A magnet rotor that runs at 9,000 rpm needs a place at each end where metal can be taken away to balance it.

- Two per motor, 10,000 a year.
- Datum: the shaft axis.
- Shaft seat: 12.028 to 12.036 mm across, with 5 mm of length free at the front end of the rotor. At the rear end the ring fills the 4 mm between the core and a shaft collar 14 mm across.
- On one side lie a steel core 20.3 mm across and magnets up to 25.4 mm across. The ring must not lead their field round the end.
- A thin glass-epoxy sleeve, bore 25.5 mm, runs over magnets and ring and is bonded to it.
- It must stay tight when the rotor is hot, and carries no drive torque.

Brass does not conduct the magnets' field, is dense, and drills cleanly, so a small hole removes useful weight. A hole 3 mm across and 3 mm deep takes out 0.18 g; at 10 mm from the axis that corrects 1.8 g mm.

The ring is a plain sleeve turned from C360 bar.

- The 12.00 mm bore is held to H6, 12.000 to 12.011 mm, and so is 0.017 to 0.036 mm smaller than the seat. Heated by some 200 K the ring slides on, then shrinks tight without a key. This is done before the magnets are glued, so they never see that heat. Brass grows more than steel: with the rotor 130 K above room temperature the fit loses about 0.014 mm, and at least 0.003 mm is left.
- The outside is 25.4 mm, which leaves 0.05 mm all round for glue under the sleeve.
- A width of 4 mm gives depth for drilling, fits the 5 mm of seat in front and fills the 4 mm at the rear.
- Edges of 0.3 mm lead it onto the shaft and lead the sleeve over it.

The part in FreeCAD (millimetres):

```python
"""Balance ring."""

import FreeCAD as App
import Part
from FreeCAD import Vector

ROTOR_BORE = 12
BALANCE_D, BALANCE_W = 25.4, 4


def sleeve(d, bore, length, edge=0.3):
    body = Part.makeCylinder(d / 2, length).cut(Part.makeCylinder(bore / 2, length))
    rims = [e for e in body.Edges if isinstance(e.Curve, Part.Circle)]
    return body.makeChamfer(edge, rims)


ring = sleeve(BALANCE_D, ROTOR_BORE, BALANCE_W)

result = ring
Part.show(result)
```
